The steering handle of a pallet truck tilts through 75° on this pin. The handle is a steel channel, 60 mm wide outside with 3 mm walls, and has a 12 mm hole in each wall. Inside it, two fixed ears hold lined bushes of 12 mm bore, each 10 mm long and centred 21.5 mm from the middle. The pin must turn with the handle, so that it wears the bushes and not the thin walls, and must come out for service from one side. When someone leans on the lowered handle it carries 9.5 kN, half at each ear. It works indoors without grease, and 200 are needed each year.

Each end carries 4.75 kN over the 7 mm between wall and bush centre. That is 33 Nm on a 12 mm section of 170 mm³, or 196 MPa, so the pin is 42CrMo4. It is turned from bar, then induction hardened and ground, because it runs dry in the lined bushes.

To turn with the handle it has to be tight in one wall only. A 3 mm seat under the head is 12.02 mm, led in by a short taper. The rest is 11.96, so it slides through both bushes and the far wall.

A 17 mm head, 2 mm thick, stops it at one side, and a standard circlip closes the other. The groove leaves 0.8 mm of end play beyond the 60 mm channel, since a bent channel's width varies. With the circlip off, a tap on the plain end drives the pin out.

The part in CadQuery (millimetres):

```python
"""Tiller pin. The head stands on z = 0, the handle's outer face; the pin runs down from there, and the handle's middle is at z = -30."""

import cadquery as cq

FIT = 0.04
PRESS = 0.02
END_PLAY = 0.8
CIRCLIP = {8: (7.6, 0.8, 3.2, 1.5), 12: (11.5, 1, 3.3, 1.8), 16: (15.2, 1, 3.7, 2.2), 20: (19, 1.2, 4, 2.6), 25: (23.9, 1.2, 4.4, 3), 30: (28.6, 1.5, 5, 3.5)}  # DIN 471: groove, thickness, lug, back
TILLER_W = 60
TILLER_T = 3
TILLER_PIN_D = 12


def groove(d, z):
    """The DIN 471 groove in a shaft of diameter d, from z upward."""
    floor, t = CIRCLIP[d][:2]
    return cq.Workplane("XY", origin=(0, 0, z)).circle(d / 2 + 1).circle(floor / 2).extrude(t + 0.1)


def pin_seat(d):
    return d + (2 * PRESS if d > 18 else PRESS)  # at 12 mm this is p6, for an H7 hole


d = TILLER_PIN_D
grip = TILLER_W
seat = TILLER_T

t = CIRCLIP[d][1]
head, end = (3 if d > 12 else 2), -grip - END_PLAY - t - 2.2
shaft_r, seat_r, head_r = (d - FIT) / 2, pin_seat(d) / 2, (d + 5) / 2

pin = (
    cq.Workplane("XZ")
    .polyline([
        (0, end),
        (shaft_r - 0.6, end),
        (shaft_r, end + 0.6),
        (shaft_r, -seat),
        (seat_r, seat / 8 - seat),
        (seat_r, 0),
        (head_r, 0),
        (head_r, head - 0.5),
        (head_r - 0.5, head),
        (0, head),
    ])
    .close()
    .revolve(360, (0, 0, 0), (0, 1, 0))
    .cut(groove(d, -grip - END_PLAY - t - 0.1))
)

result = pin
```
